Where cables enter the forearm of a robot, the round opening has to be closed against dust and splashes. The opening is 50 mm across. Measure from its centre, with y pointing away from the conduit's saddle.

Three things pass through it. A conduit of 28 mm enters at 40° to the opening's axis, leaning in the y direction; its middle lies near x 0, y 1. A 6 mm lead passes at x 17, y 9, and a 10 mm lead at x 19, y -3.

The harness is made up and tested before it is drawn in, so the seal must go on afterwards. It has to stay in by itself. The cables hardly move at this place. 300 are needed a year.

Since the seal must go on over a finished harness, every hole has to open to the rim. Soft closed-cell foam allows this: a 0.5 mm slit runs out from each hole, and the foam closes again once it is in the bore.

The disc is cut 51 mm across for the 50 mm opening, so it holds itself by its own squeeze. It is 8 mm thick.

Cut at 40°, the 28 mm conduit shows as an oval of 28 x 36.5 mm. Its hole is 26 x 35 mm, a little under size, so that the foam presses on it. The leads get holes of 4 and 8 mm, each 2 mm under size. As cut, about 2 mm of foam stands between these holes and the conduit's. The 10 mm lead squeezes it almost flat, which is acceptable where hardly anything moves.

A laser cuts holes and slits in one pass.

The part in CadQuery (millimetres):

```python
"""Forearm grommet."""

import cadquery as cq

PORT_BORE = 50
POWER_D = 10
SIGNAL_D = 6
GROMMET_D, GROMMET_T, GROMMET_WAY, SLIT = PORT_BORE + 1, 8, (26, 35), 0.5  # as cut; each hole is slit to the edge, so that the foam goes on over a finished harness
J3_LEADS = [((17, 9), SIGNAL_D), ((19, -3), POWER_D)]  # beside the conduit, in the bore of the forearm's port


def slit_foam(seal, thickness, harness, size, leads):
    """A seal less a long hole for the harness and a round one for each lead, all tight, and each slit outward."""
    x, y = harness
    seal = (
        seal.cut(cq.Workplane("XY").center(x, y).slot2D(size[1], size[0], 90).extrude(thickness))
        .cut(cq.Workplane("XY").center(x - 30, y).rect(60, SLIT).extrude(thickness))
    )
    for (x, y), d in leads:
        seal = (
            seal.cut(cq.Workplane("XY").center(x, y).circle(d / 2 - 1).extrude(thickness))
            .cut(cq.Workplane("XY").center(x + 30, y).rect(60, SLIT).extrude(thickness))
        )
    return seal


thickness = GROMMET_T
disc = cq.Workplane("XY").circle(GROMMET_D / 2).extrude(thickness)

result = slit_foam(disc, thickness, (0, 1), GROMMET_WAY, J3_LEADS)
```
